This plate closes the top of a robot's stand and takes the robot's foot. Measured from its centre, the foot has eight M24 bolts at (±312, ±212) and (±212, ±312) and two 20 mm locating pins at (0, ±335); below lie a square of 120 mm wide rails, centred 770 out, and two 120 mm wide beams centred at y = ±262, while sheet covers stand 830 out on all sides. The arm tilts the foot with up to 28 kNm (16 from the shoulder's drive, 5 from its counterbalance, and 7 from the 9.5 kN that then bear on the shoulder, 750 mm off centre) and twists it with up to 12 kNm, an M8 earth stud is wanted near one edge, and 120 plates are needed a year, for a dusty indoor hall.

Tilting puts at most 28 × 0.377/0.569 = 19 kN on one bolt, 0.569 m² being the sum of the bolts' squared distances. That is little for an M24, so the thickness under the foot follows from the thread: 25 mm of S235 gives about one bolt diameter of engagement, and nobody has to reach a nut inside the frame.

The plate is 1550 square. It covers 65 mm of each rail's width and leaves a 55 mm ledge outside for the weld.

The outline is laser-cut. Welding pulls the plate, so threads and pin holes are made afterwards, on a milling machine. The M24 threads lie over the edges of the beams, where a drill's point and a tap's lead would cut into the beams' walls, so these holes and their threads are milled, and end at the plate's underside.

The pull also spoils the face that the foot stands on. It can be a millimetre or more out of flat, where the foot needs about 0.3 mm, and a 25 mm plate would have no stock for milling. So the plate is 30 mm thick; after welding, the middle 800 × 800 is milled flat, down to 25 mm, ahead of the holes. The foot reaches 388 mm from the centre at its rear, and clears the 5 mm step there by 12 mm. The two pin holes are reamed to 20 mm right through, 670 apart. The M8 earth thread sits at (−640, 60), outside the foot.

CAD program (CadQuery, mm):

```python
"""Top plate."""

import cadquery as cq


def corners(u, v, middle=(0, 0)):
    return tuple((middle[0] + a * u, middle[1] + b * v) for a, b in ((1, 1), (-1, 1), (-1, -1), (1, -1)))


FOOT_BOLTS = corners(312, 212) + corners(212, 312)
FOOT_PINS = ((0, 335), (0, -335))     # a round pin and a diamond pin
FOOT_PIN = 20                         # diameter

TOP_W = 1550
TOP_T = 25                            # under the foot, once milled
TOP_STOCK = 5                         # milled off there after welding
FOOT_FIELD = (800, 50)                # the milled square: side, corner radius
TOP_THREADS = 24
TOP_EARTH = 8


def top_blank():
    return (
        cq.Workplane("XY")
        .rect(TOP_W, TOP_W)
        .extrude(TOP_T + TOP_STOCK)
        .edges("|Z")
        .fillet(15)
    )


def foot_field():
    side, radius = FOOT_FIELD
    return (
        cq.Workplane("XY", origin=(0, 0, TOP_T))
        .rect(side, side)
        .extrude(TOP_STOCK)
        .edges("|Z")
        .fillet(radius)
    )


# milled and drilled after welding
result = (
    top_blank()
    .cut(foot_field())
    .copyWorkplane(cq.Workplane("XY", origin=(0, 0, TOP_T + TOP_STOCK)))
    .pushPoints(FOOT_BOLTS)
    .hole(TOP_THREADS)
    .pushPoints(FOOT_PINS)
    .hole(FOOT_PIN)
    .pushPoints([(-640, 60)])
    .hole(TOP_EARTH)
)
```
